A die wheel 13 mm thick, with an 8.8 mm hole, has to turn freely by hand on this piece and stay on its seat in the head of a crimping tool. The seat is a steel wall 7.4 mm thick with a 6.1 mm hole, and a 7 mm high M6 lock nut goes behind it. A detent spring pushes the wheel off the seat with about 14 N; the crimping force goes through the wheel's rim and doesn't reach this piece. Cable lugs lie as close as 10.3 mm to the axis and must not be touched. The tool is used outdoors, and 4,000 of these are needed each year.

With only 14 N to hold, strength doesn't matter here; free turning does. A shoulder screw gives that, because it can be tightened hard without pinching the wheel. The shoulder is 8 mm in diameter and 13.2 mm long, which leaves 0.2 mm of end play. That length isn't a stock one, so the screw is turned from C45 bar and blackened.

The M6 end is 15.5 mm long. Wall and nut take 14.4 mm, so 1.1 mm stands out. A relief under the shoulder lets it seat flat on the wall.

The head is 12 mm across. It overlaps the wheel's hole by 1.6 mm all round and stays 4.3 mm clear of the nearest lug. It is 6 mm high, with a broached 5 mm hexagon socket 3.2 mm deep.

CAD program (CadQuery, mm):

```python
"""Axle screw."""

from math import cos, radians, tan
import cadquery as cq

POINT = 0.5 / tan(radians(59))  # length of a drill's point for each mm of diameter
POCKET_FLOOR = -6.6
AXLE_THREAD, AXLE_GRIP, AXLE_KEY, AXLE_KEY_DEPTH = 6, -2 * POCKET_FLOOR, 5, 3.2  # thread and shoulder
AXLE_TIP = -15.5
AXLE = [(4.8, AXLE_TIP), (AXLE_THREAD, AXLE_TIP + 0.6), (AXLE_THREAD, 0), (8, 0), (8, AXLE_GRIP), (12, AXLE_GRIP), (12, AXLE_GRIP + 5.5), (11, AXLE_GRIP + 6)]
AXLE_RELIEF = (4.7, -1.6, 1.6)


def spun(points):
    """The solid that an outline sweeps about z."""
    half = [(0, points[0][1]), *[(d / 2, z) for d, z in points if d], (0, points[-1][1])]
    return cq.Workplane("XZ").polyline(half).close().revolve(360, (0, 0), (0, 1))


def groove(d, z, width):
    return cq.Workplane("XY", origin=(0, 0, z)).circle(d / 2 + 6).circle(d / 2).extrude(width)


def key_socket(flats, depth):
    """A broached hexagon socket from z = 0 down, with room for the chips."""
    drill = flats + 0.1
    floor = -depth - 0.5
    hexagon = cq.Workplane("XY").polygon(6, flats / cos(radians(30))).extrude(-depth)
    return hexagon.union(spun([(drill, 2), (drill, floor), (0, floor - POINT * drill)]))


result = (
    spun(AXLE)
    .cut(groove(*AXLE_RELIEF))
    .cut(key_socket(AXLE_KEY, AXLE_KEY_DEPTH).translate((0, 0, AXLE[-1][1])))
)
```
